The power cable of a wind turbine comes down inside its mast and leaves sideways, into a plastic terminal box. Your part joins the box to the foot tube and carries the cable across.

The tube is upright, 60.3 mm outside with a 5 mm wall, and has a round 34 mm opening centred 80 mm above the foot's underside. The box's gasket, 54 mm across with a 27 mm hole, seals on a flat face 82 mm from the tube's axis. Four M4 screws come from inside the box, on a 44 mm circle at 45° to the vertical, and reach 6.8 mm past that face.

A rubber bush, 20 mm long, grips the 11.8 mm cable. It needs a 27 mm seat flush with the gasket face, and a stop at its inner end. Damp collects on the mast side of the bush and must run back into the tube.

The part carries only the box and tugs on its cable. It is outdoors, at -20 to +40 °C. Yearly need: 1,500.

Everything here is round about one axis except four screw holes, so I turn the boss from S235 bar, which welds to the foot tube.

The pad is 54 mm across to match the gasket and 7 mm thick, so the screws' 6.8 mm is all in thread and their ends stay inside. The holes are drilled and tapped in a jig.

Behind the pad a 33.8 mm neck slides into the 34 mm opening. The boss is 58 mm long, which brings its inner end to 24 mm from the tube's axis. At the neck's sides the tube's outside has curved back to 25 mm, so the neck still enters the opening all round and leaves the weld only 0.1 mm to bridge.

The bush's seat is 27 mm across and 20 mm deep. It ends at a 24 mm throat, whose 1.5 mm step stops the bush. From there the bore widens to 27 mm at the tube end, so its floor slopes down toward the tube and water runs out. That end is rounded to 2 mm, to spare the cable's jacket. Powder coating follows welding.

The model, in OpenSCAD:

```openscad
// Outlet boss. z = 0 is the face that the gasket lies on. Behind the bush's shoulder the bore widens, and drains into the foot.

$fn = 96;

WELD_FIT = 0.2;
EDGE_BREAK = 0.5;
LEAD_IN = 1;
SHOULDER_R = 0.8;
OUTLET_HOLE = 34;
OUTLET_NECK_D = OUTLET_HOLE - WELD_FIT;
OUTLET_BOSS_L = 58;
OUTLET_PAD_D = 54;
OUTLET_PAD_T = 7;
OUTLET_BORE = 27;
OUTLET_THROAT = 24;
OUTLET_MOUTH_R = 2;
OUTLET_SCREWS = 4;
OUTLET_THREAD = 4;
OUTLET_PCD = 44;
OUTLET_SCREW_ANGLE = 45;
BUSH_L = 20;

bore = OUTLET_BORE / 2;
throat = OUTLET_THROAT / 2;
neck = OUTLET_NECK_D / 2;
pad = OUTLET_PAD_D / 2;
eps = 0.01;

// Points of an arc about centre, from angle a to angle b.
function arc(centre, r, a, b, steps = 24) =
    [for (i = [0 : steps]) centre + r * [cos(a + (b - a) * i / steps), sin(a + (b - a) * i / steps)]];

// Half the section of the boss, which is round about z: (radius, z).
module half_section() {
    // The widened bore leans by this angle from the z axis.
    lean = atan((bore - throat) / (OUTLET_BOSS_L - BUSH_L - LEAD_IN));
    mouth = bore + OUTLET_MOUTH_R * tan((90 - lean) / 2);

    polygon(concat(
        [
            [bore + EDGE_BREAK, 0],
            [pad - EDGE_BREAK, 0],
            [pad, -EDGE_BREAK],
            [pad, EDGE_BREAK - OUTLET_PAD_T],
            [pad - EDGE_BREAK, -OUTLET_PAD_T],
        ],
        arc([neck + SHOULDER_R, -OUTLET_PAD_T - SHOULDER_R], SHOULDER_R, 90, 180),
        [
            [neck, EDGE_BREAK - OUTLET_BOSS_L],
            [neck - EDGE_BREAK, -OUTLET_BOSS_L],
        ],
        arc([mouth, OUTLET_MOUTH_R - OUTLET_BOSS_L], OUTLET_MOUTH_R, 270, 180 + lean),
        [
            [throat, -BUSH_L - LEAD_IN],
            [throat, -BUSH_L],
            [bore, -BUSH_L],
            [bore, -EDGE_BREAK],
        ]
    ));
}

module outlet_screw_places() {
    for (i = [0 : OUTLET_SCREWS - 1])
        rotate([0, 0, OUTLET_SCREW_ANGLE + i * 360 / OUTLET_SCREWS])
            translate([OUTLET_PCD / 2, 0, 0])
                children();
}

module boss() {
    difference() {
        rotate_extrude()
            half_section();
        outlet_screw_places()
            translate([0, 0, -OUTLET_PAD_T - eps])
                cylinder(h = OUTLET_PAD_T + 2 * eps, d = OUTLET_THREAD);
    }
}

boss();
```
